Case for the worm drive that swings a welding torch; 300 a year, filled with grease, beside the arc.

Datum: the swing axis at the front face. Depths run backward, heights upward; left is as seen from the back. Front bearing 15 x 24 x 5, from 5 to 10 deep; seal 15 x 21 x 3 ahead of it. Worm wheel 26.4 in diameter, centred 20.5 deep. The rear bearing sits in a lid, 40 across, whose 26.98 spigot enters from the back face, 41 deep.

The worm stands upright, 17 to the left and 20.5 deep, 11.6 over its thread. Its top bearing, 8 x 22 x 11, has its lower face 13 up. Its foot bearing, 5 x 13 x 4, has its lower face 16 down. A motor flange, 35 x 41, lies on top, 27 up; its 21.98 spigot reaches 2.8 down and holds the top bearing's outer ring through a 0.2 shim. A 4 mm sensor looks down at the shaft, 3.5 left and 13.5 deep, from 12.3 up. A bracket carries the case by its back, left of the lid. Peak: 8 N m, 670 N of worm thrust.

The worm set works only if its two axes stay 17 apart and square, so all the seats but the rear bearing's are in one block of 6061, 59 x 41 x 47. That one is in the lid, which the 27 bore centres.

Each shaft's bores step down from one side and are cut in line in one set-up. From the back they are 27 for wheel and lid, 24.01 for the front bearing and 21 for the seal. From the top they are 22.01 for the thrust bearing, 18 round the worm, 12.99 for the foot bearing, which is pressed in, and a 9 mm relief. That last one stops 3 mm above the underside, so grease can't leave there.

Downward thrust meets the shoulder between 22 and 18: 670 N on 126 mm² is 5 MPa. Upward thrust goes to the flange, through four M4 threads. Three M3 threads in the back face hold the lid. Two M5 threads in the back, 14 apart, carry the case. The sensor's hole, 4.1 wide, runs from the top into the wheel's room.

CAD program (FreeCAD, mm):

```python
"""Worm case.

The origin is the swing axis at the case's front face: x runs right as seen from the back, y forward, z up.
BACK and FRONT are the carriage's, so the case's front faces BACK. CASE_SCREWS, swing_x and swing_z are places on the carriage.
"""

import FreeCAD as App
import Part
from FreeCAD import Vector
from math import cos, radians, sin, tan

UP = Vector(0, 0, 1)
BACK = Vector(0, 1, 0)
FRONT = Vector(0, -1, 0)
BOTH = (-1, 1)
PITCH = {2.5: 0.45, 3: 0.5, 4: 0.7, 5: 0.8, 6: 1, 8: 1.25, 10: 1.5, 12: 1.75}
drill_point = 140
bearing_fit = 0.01  # sliding seats (H7) are drawn this much over the bearing, the foot bearing's press seat this much under
lead_in = 0.5
FRONT_BEARING = (15, 24, 5)
TOP_BEARING = (8, 22, 11)
FOOT_BEARING = (5, 13, 4)
CASE_SCREWS = [(79, z) for z in (129, 143)]
swing_x = 105.5
swing_z = 134
case_x, case_l, case_z = (-35.5, 23.5), 41, (-20, 27)
worm_m = 0.8
wheel_teeth = 30
worm_d = 10
worm_x, worm_y = -(worm_d + wheel_teeth * worm_m) / 2, -case_l / 2
worm_room_d = 18
wheel_room_d = 27
wheel_room_y = -10.5
seal_d = 21
front_bearing_y = -5
worm_foot_z = -16
top_bearing_z = 13
sensor_at = (-3.5, -13.5)
sensor_d = 4
lid_pcd = 33
LID_ANGLES = (60, 180, 300)
FLANGE_HOLES = [(sx * 11, sy * 16.5) for sx in BOTH for sy in BOTH]


def place(shape, point, way=UP):
    """The shape at the point, with its z along the way."""
    return shape.transformed(App.Placement(Vector(*point), App.Rotation(UP, way)).toMatrix())


def polar(r, angle):
    return r * cos(radians(angle)), r * sin(radians(angle))


def turned(corners):
    """An outline of (radius, z) corners, revolved about z."""
    points = [Vector(r, 0, z) for r, z in corners]
    outline = Part.makePolygon(points + points[:1])
    return Part.Face(outline).revolve(Vector(0, 0, 0), UP, 360)


def point_depth(d):
    return d / 2 / tan(radians(drill_point / 2))


def drilled(d, depth, blind=False):
    """A hole below the face: blind ones end in the drill's point."""
    return turned([(0, 0), (d / 2, 0), (d / 2, -depth), (0, -depth - blind * point_depth(d))])


def seat(d, depth):
    """A fitted bore below the face, with a lead-in at its mouth."""
    return turned([(0, 0), (d / 2 + lead_in, 0), (d / 2, -lead_in), (d / 2, -depth), (0, -depth)])


def housing(bearing):
    return bearing[1] + bearing_fit


def tapped(d, depth, pitches=3):
    """A blind tapped hole, drilled some pitches deeper than its thread."""
    core, deep = round(d - PITCH[d] + 0.01, 1), depth + pitches * PITCH[d]
    return turned([(0, 0), (d / 2, 0), (d / 2, -depth), (core / 2, -depth), (core / 2, -deep), (0, -deep - point_depth(core))])


foot_seat, sensor_hole = FOOT_BEARING[1] - bearing_fit, sensor_d + 0.1

top = case_z[1]
case = Part.makeBox(case_x[1] - case_x[0], case_l, case_z[1] - case_z[0], Vector(case_x[0], -case_l, case_z[0]))

worm_top = (worm_x, worm_y, top)
holes = [
    place(seat(wheel_room_d, case_l + wheel_room_y), (0, -case_l, 0), FRONT),
    place(seat(housing(FRONT_BEARING), front_bearing_y - wheel_room_y), (0, wheel_room_y, 0), FRONT),
    place(seat(seal_d, -front_bearing_y), (0, 0, 0), BACK),
    place(seat(housing(TOP_BEARING), top - top_bearing_z), worm_top),
    place(drilled(worm_room_d, top - worm_foot_z - FOOT_BEARING[2] - 1, blind=True), worm_top),
    place(drilled(foot_seat, top - worm_foot_z), worm_top),
    place(drilled(9, top - worm_foot_z + 1), worm_top),
]
for x, y in FLANGE_HOLES:
    holes.append(place(tapped(4, 8.5), (worm_x + x, worm_y + y, top)))
holes.append(place(drilled(sensor_hole, top), (*sensor_at, top)))
for x, z in (polar(lid_pcd / 2, a) for a in LID_ANGLES):
    holes.append(place(tapped(3, 6.5), (x, -case_l, z), FRONT))
for x, z in CASE_SCREWS:
    holes.append(place(tapped(5, 9), (x - swing_x, -case_l, z - swing_z), FRONT))

for hole in holes:
    case = case.cut(hole)

result = case.removeSplitter()
Part.show(result)
```
